When a 2.3 kg floor robot runs into something at 0.27 m/s, this piece round its front half must move 3.5 mm rearward and work two sprung levers behind it, which push back with 2 to 3 N in all. Measured from the robot's middle and the floor, the fixed body behind has a wall of radius 153 mm and a ledge at height 67.6 outside a raised ring of radius 139; the ledge has fore-and-aft slots for 4 mm guides at the nose and 72° to each side, on a radius of 145.2 about a point 2.5 mm ahead of the middle. Four rubber buffers on the wall, 4.5 mm thick and centred at height 27.5, 12 and 41° to each side of the nose, end the travel. The body's rear half is as wide as this piece; on each side it begins at a slanted line, from 2.7 mm ahead of the middle at 137 mm out to 6.3 mm behind it at 160 mm out. Two strips close it from below at height 19.2, each with screws 8, 33, 53 and 80° from the nose on a radius of 157 about that point, a curved infrared window covers its front between heights 31 and 52, and sensors at 0° and ±50° need a view 20 mm wide; the height limit is 80, and 100,000 are made yearly.

A hit brings only ½ × 2.3 × 0.27² = 0.084 J, so the piece needs shape stiffness and a low mass. I mould it in ABS with a 2.2 mm wall that leans 0.7° for release.

The wall stands at radius 160 mm about the forward point. Pushed in by 3.5 mm, it still clears the fixed wall by about 3.7 mm at the nose; the screw bosses beside the nose stand further in and clear it by only 0.6 mm. The 4.5 mm buffers are thicker than the gap left at the wall: the piece meets them after about 2.7 mm and squeezes them by about 0.8 mm over the rest of the travel. The two ends stop 6.2 mm ahead of the body's rear half, which leaves 2.7 mm at full travel. A flange turns inward over the ledge with 0.2 mm below it and carries the bumper. Its inner radius of 143 mm stays 3 mm from the raised ring at full travel. Three 4 mm pegs under the flange run in the slots; they are cored to avoid sink marks.

Eight bosses at the foot take the strips' screws. The window lies in a seat 1 mm deep, and three openings 22 mm wide behind it let the sensors see out. The upper edge is rounded to 13 mm, so that it slides off low furniture.

The model, in build123d:

```python
"""Bumper."""

import math
from build123d import *

BODY_R, HEIGHT = 160, 70
WALL = 2
DRAFT, PIN_DRAFT = 0.7, 0.55
END_BEVEL = 15
GAP_X, GAP_Y, GAP_SLOPE, GAP = 137, -2.7, 0.39, 6.2  # slanted gap behind the bumper
RIM_ROUND = 13
GLASS_THICK = 2
TAPE_THICK = 0.5
DECK_TOP = HEIGHT - GLASS_THICK - TAPE_THICK
DECK = DECK_TOP - WALL
PILOT = {2: 1.55, 2.2: 1.7, 2.6: 2.0, 2.9: 2.3}  # cored holes for thread-forming screws
BOSS = {2.2: 4.6, 2.6: 5.4, 2.9: 6.2}
BUMPER_Y = -2.5
BUMPER_WALL = 2.2
FLANGE_R = 143
STRIP_TOP = 19.2
STRIP_SCREW_R, STRIP_SCREW_ANGLES, STRIP_BOSS_TOP = 157, (8, 33, 53, 80), 26.7
BAND_Z = (31, 52)
BAND_END = -23
BUMPER_FOOT = (BODY_R - 0.35, GAP_Y - GAP + GAP_SLOPE * (BODY_R - 0.35 - GAP_X))
PEG_R = 145.2
PEG_ANGLES = (-72, 0, 72)
PEG_D = 4
PEG_Z = 63.5
BRUSH = (104.3, -86.6)
CORNER_ANGLE = math.degrees(math.atan2(BRUSH[0], -BRUSH[1]))  # the corner sensors stand over the brushes and look straight out
SIDES = (1, -1)  # left, right


def polar(r, angle, centre=(0, 0)):
    return centre[0] + r * math.cos(math.radians(angle)), centre[1] + r * math.sin(math.radians(angle))


def from_nose(r, angle, y=0):
    return polar(r, angle - 90, (0, y))


def both(*points):
    return [(side * x, y) for side in SIDES for x, y in points]


def paired(*faces):
    return [*faces, *(face.mirror(Plane.YZ) for face in faces)]


def outline(points):
    """A face through corners (x, y) or (x, y, radius)."""
    corners, ends = [Vector(*p[:2]) for p in points], []
    for k, (corner, point) in enumerate(zip(corners, points)):
        if len(point) < 3 or not point[2]:
            ends.append((corner, None, corner))
            continue
        back, on = (corners[k - 1] - corner).normalized(), (corners[(k + 1) % len(corners)] - corner).normalized()
        half = math.acos(back.dot(on)) / 2
        run, rise = point[2] / math.tan(half), point[2] / math.sin(half) - point[2]
        ends.append((corner + back * run, corner + (back + on).normalized() * rise, corner + on * run))
    edges = []
    for (start, middle, end), following in zip(ends, ends[1:] + ends[:1]):
        if middle is not None:
            edges.append(Edge.make_three_point_arc(start, middle, end))
        if (following[0] - end).length > 1e-6:
            edges.append(Edge.make_line(end, following[0]))
    face = Face(Wire(edges))
    return face if face.normal_at().Z > 0 else -face


def symmetric(points):
    return outline([*points, *((-p[0], *p[1:]) for p in reversed(points))])


def rect(x0, x1, y0, y1, r=0):
    return outline([(x0, y0, r), (x1, y0, r), (x1, y1, r), (x0, y1, r)])


def disc(at, d):
    return Pos(*at) * Face(Wire.make_circle(d / 2))


def discs(points, d):
    return [disc(at, d) for at in points]


def edges_at(shape, z):
    return shape.edges().filter_by(lambda edge: all(abs((edge @ t).Z - z) < 1e-3 for t in (0, 0.5, 1)))


def rooted(solid, z, r):
    """The solid with a fillet all round its foot, where it stands on a floor at z."""
    box = solid.bounding_box()
    floor = Solid.extrude(Pos(0, 0, z) * rect(box.min.X - 3, box.max.X + 3, box.min.Y - 3, box.max.Y + 3), (0, 0, math.copysign(1, z - box.center().Z)))
    whole = (solid + floor).solid()
    return (whole.fillet(r, edges_at(whole, z).filter_by(lambda edge: solid.distance_to(edge @ 0.5) < 0.01)) - floor).solid()


def prism(face, z0, z1, draft=DRAFT, on=Plane.XY, edge=0, root=0):
    """The sketch at its size on z0, drawn in by the draft toward z1. Heights under 3 need none. Radii: edge on z1, root round the foot on z0."""
    solid = Solid.extrude(Pos(0, 0, z0) * face, (0, 0, z1 - z0))
    if draft and abs(z1 - z0) > 2.9:
        sides = [side for side in solid.faces() if abs(side.normal_at().Z) < 0.01]
        solid = solid.draft(sides, Plane((0, 0, z0), z_dir=(0, 0, z1 - z0)), draft)
    if edge:
        solid = solid.fillet(edge, edges_at(solid, z1))
    return on.location * (rooted(solid, z0, root) if root else solid)


def spun(profile, at=(0, 0)):
    """The profile (r, z) revolved about an upright axis."""
    return Pos(*at) * Rot(0, 0, 90) * Solid.revolve(Plane.XZ.location * outline(profile), 360, Axis.Z)


def pad(faces, z0, z1, draft=DRAFT, on=Plane.XY, within=None, outside=None, mode=Mode.ADD, edge=0, root=0):
    solids = [prism(face, z0, z1, draft, on, edge, root) for face in (faces if isinstance(faces, list) else faces.faces())]
    if within:
        solids = [bit for solid in solids for bit in (solid & within).solids()]
    if outside:
        solids = [bit for solid in solids for bit in (solid - outside).solids()]
    add(solids, mode=mode)


def pocket(faces, z0, z1, draft=DRAFT, on=Plane.XY, within=None, edge=0):
    pad(faces, z0, z1, draft, on, within, mode=Mode.SUBTRACT, edge=edge)


def holes(points, d, z0, z1, on=Plane.XY):
    pocket(discs(points, d), z0, z1, 0, on)


def cored(points, d, z0, z1):
    """Deep holes, formed by drafted pins that enter at z0."""
    pocket(discs(points, d), z0, z1, PIN_DRAFT)


def revolved(profile, points=((0, 0),), mode=Mode.ADD):
    add([spun(profile, at) for at in points], mode=mode)


def screw_bosses(points, size, z0, z1, floor=0, cove=0):
    """Bosses from z0 to z1 with a lead-in, cored back to z0 less floor; cove is the radius round their feet."""
    way, r, pilot = math.copysign(1, z1 - z0), BOSS[size] / 2, PILOT[size] / 2 + 0.03
    root, bottom = r + abs(z1 - z0) * math.tan(math.radians(DRAFT)), z0 - way * floor
    tip = pilot - abs(z1 - bottom) * math.tan(math.radians(PIN_DRAFT))
    boss = spun([(0, z0), (root, z0), (r, z1), (0, z1)])
    boss = rooted(boss, z0, cove) if cove else boss
    add([Pos(*at) * boss for at in points])
    revolved([(0, z1), (pilot + 0.3, z1), (pilot, z1 - way * 0.3), (tip, bottom), (0, bottom)], points, Mode.SUBTRACT)


def ahead(shift=0):
    """All that lies in front of the gap behind the bumper."""
    return symmetric([(180, -200), (180, GAP_Y + shift + GAP_SLOPE * (180 - GAP_X)), (GAP_X, GAP_Y + shift)])


def bumper_ring(out, inward, z0, z1):
    """A band between two offsets from the bumper's leaning outer wall."""
    r = lambda z: BODY_R - (z - STRIP_TOP) * math.tan(math.radians(DRAFT))
    return spun([(r(z0) - inward, z0), (r(z0) + out, z0), (r(z1) + out, z1), (r(z1) - inward, z1)], (0, BUMPER_Y))


def bumper_body(inset):
    top_r = BODY_R - (HEIGHT - STRIP_TOP) * math.tan(math.radians(DRAFT))
    return spun([(0, STRIP_TOP), (BODY_R - inset, STRIP_TOP), (top_r - inset, HEIGHT - inset, RIM_ROUND - inset), (0, HEIGHT - inset)], (0, BUMPER_Y))


def strip_screws():
    return [from_nose(STRIP_SCREW_R, angle, BUMPER_Y) for angle in STRIP_SCREW_ANGLES]


def bumper_openings():
    """Each is 22 wide along the wall, and centred on its sensor's axis."""
    z0, z1 = BAND_Z[0] + 4, BAND_Z[1] - 0.5
    x, y = from_nose(BODY_R - 1 - BUMPER_Y * math.cos(math.radians(CORNER_ANGLE)), CORNER_ANGLE)
    half = 11 * math.cos(math.radians(CORNER_ANGLE)) + 0.6
    return [prism(rect(middle - reach, middle + reach, z0, z1, 2), start, 180, 0, Plane.XZ) for middle, reach, start in ((0, 11, 155), (x, half, -y - 16), (-x, half, -y - 16))]


def band_zone():
    return prism(rect(-180, 180, -200, BAND_END), *BAND_Z, 0)


def bevel_ends(foot, facing, z0, z1):
    """Takes a sliver off the inner corner of a wall's two ends. It leaves an edge that leans across the end from foot, for the mould's parting."""
    pocket(paired(Pos(*foot) * Rot(0, 0, facing + END_BEVEL) * rect(-4, 0.2, 0, 3)), z0, z1, PIN_DRAFT)


with BuildPart() as bumper:
    add(bumper_body(0) - bumper_body(BUMPER_WALL))
    holes([(0, BUMPER_Y)], 2 * FLANGE_R, DECK, HEIGHT)
    pad(ahead(-GAP), STRIP_TOP, HEIGHT + 1, 0.5, mode=Mode.INTERSECT)
    bevel_ends(BUMPER_FOOT, math.degrees(math.atan(GAP_SLOPE)), STRIP_TOP, HEIGHT - RIM_ROUND + 0.5)
    screw_bosses(both(*strip_screws()), 2.2, STRIP_BOSS_TOP, STRIP_TOP, -1.2)
    pad(discs([from_nose(PEG_R, angle, BUMPER_Y) for angle in PEG_ANGLES], PEG_D), HEIGHT - 1, PEG_Z, 0.5)
    cored([from_nose(PEG_R, angle, BUMPER_Y) for angle in PEG_ANGLES], 1.4, PEG_Z, HEIGHT - BUMPER_WALL)
    add([bumper_ring(2, 1, BAND_Z[0] - 1, BAND_Z[1] + 1) & band_zone(), *bumper_openings()], mode=Mode.SUBTRACT)

result = bumper.part
```
